When an underwater vehicle is knocked on its stern, its 0.72 kg battery tries to slide aft. This part stops it. Heights are from the hull's axis, distances back from the battery's rear face.

- Battery: 48 mm wide, from -42 to +2 mm. A 38 x 22 mm pad, 2.5 mm thick, lies between it and the stop, centred at -29 mm.
- Its plug, 21 x 10 mm, has to pass through at -10 mm.
- Deck above: underside at 4.5 mm, 2 mm thick, with two slots of 8.4 x 3.4 mm centred 4 mm back and 17 mm either side.
- Deck's upright foot: front face 50.5 mm back, with 3.4 mm holes 17 mm either side at -39.5 mm.
- Hull bore: 50 mm radius.
- Speed controllers fill the space under the deck down to -1.5 mm, from 16 mm back.
- Load: 180 N, from 25 g.
- Dry; 300 a year.

The load comes in low, at -29 mm, so most of it should leave low. Two legs of 7 mm diameter run 48 mm back to the deck's foot, under the speed controllers, and take about 138 N. Two tenons, 8 mm wide, stand in the deck's slots and take the rest.

Each leg sees 69 N. As a pinned strut it would buckle near 800 N.

Between them stands a 3 mm wall, as wide as the battery. A 24 x 14 mm window passes the plug and leaves 24 mm of wall beside it. There the stress is 42 N x 22.5 mm / 36 mm³ = 26 MPa. That is the weak spot, and it wants a drop test.

Rounded lower corners clear the hull's bore. Legs, wall and window in one piece, 300 a year, suit printing in PA12 without a mould. Holes in the legs' ends take tapping screws through the foot.

The model, in CadQuery:

```python
"""Battery stop. A wall behind the pack: its tenons stand in the deck, and its legs lead a knock from astern into the deck's foot; z = 0 is the hull's axis, y runs aft, and the battery's rear face is at y = 204"""

import cadquery as cq

HULL_L = 266
RING_LIP = 2.5
DOME_RIM_T = 4
FLANGE_T = 6
SPIGOT_L = 22
FLANGE_Y = RING_LIP + DOME_RIM_T
HULL_Y = FLANGE_Y + FLANGE_T
REAR_FLANGE_Y = HULL_Y + HULL_L + FLANGE_T
DECK_T = 2
DECK_Z = 4.5
TRAY_Y = REAR_FLANGE_Y - FLANGE_T - SPIGOT_L
ROD_Y = TRAY_Y - DECK_T
BATTERY_SIZE, BATTERY_Y, BATTERY_PAD = (48, 156, 44), 126, 2.5
BATTERY_REAR, BATTERY_LEAD_Z = BATTERY_Y + BATTERY_SIZE[1] / 2, -10
STOP_Y = BATTERY_REAR + BATTERY_PAD
STOP_T = 3
STOP_WINDOW = (24, 14)
STOP_LEG_X = 17
STOP_LEG_Z = -39.5
STOP_LEG_D = 7
STOP_TENON_W = 8
PILOT = {2.2: 1.75, 2.9: 2.3, 3.9: 3}
SIDES = (1, -1)
STOP_LEGS = [(s * STOP_LEG_X, STOP_LEG_Z) for s in SIDES]

face, low = cq.Plane.named("XZ", origin=(0, STOP_Y, 0)), STOP_LEG_Z - STOP_LEG_D / 2
wall_h = DECK_Z - low + 0.5
wall = (
    cq.Workplane(face)
    .moveTo(0, DECK_Z - wall_h / 2)
    .rect(BATTERY_SIZE[0], wall_h)
    .extrude(-STOP_T)
    .edges("|Y and <Z")
    .fillet(STOP_LEG_D / 2)
)
tenons = (
    cq.Workplane(face)
    .pushPoints([(x, DECK_Z + DECK_T / 2) for x, _ in STOP_LEGS])
    .rect(STOP_TENON_W, DECK_T)
    .extrude(-STOP_T)
)
window = (
    cq.Workplane(face)
    .moveTo(0, BATTERY_LEAD_Z)
    .rect(*STOP_WINDOW)
    .extrude(-STOP_T)
    .edges("|Y")
    .fillet(2)
)
legs = (
    cq.Workplane(face)
    .pushPoints(STOP_LEGS)
    .circle(STOP_LEG_D / 2)
    .extrude(-(ROD_Y - STOP_Y))
)
pilots = (
    cq.Workplane("XZ", origin=(0, ROD_Y, 0))
    .pushPoints(STOP_LEGS)
    .circle(PILOT[2.9] / 2)
    .extrude(9)
)

result = wall.union(tenons).cut(window).union(legs).cut(pilots)
```
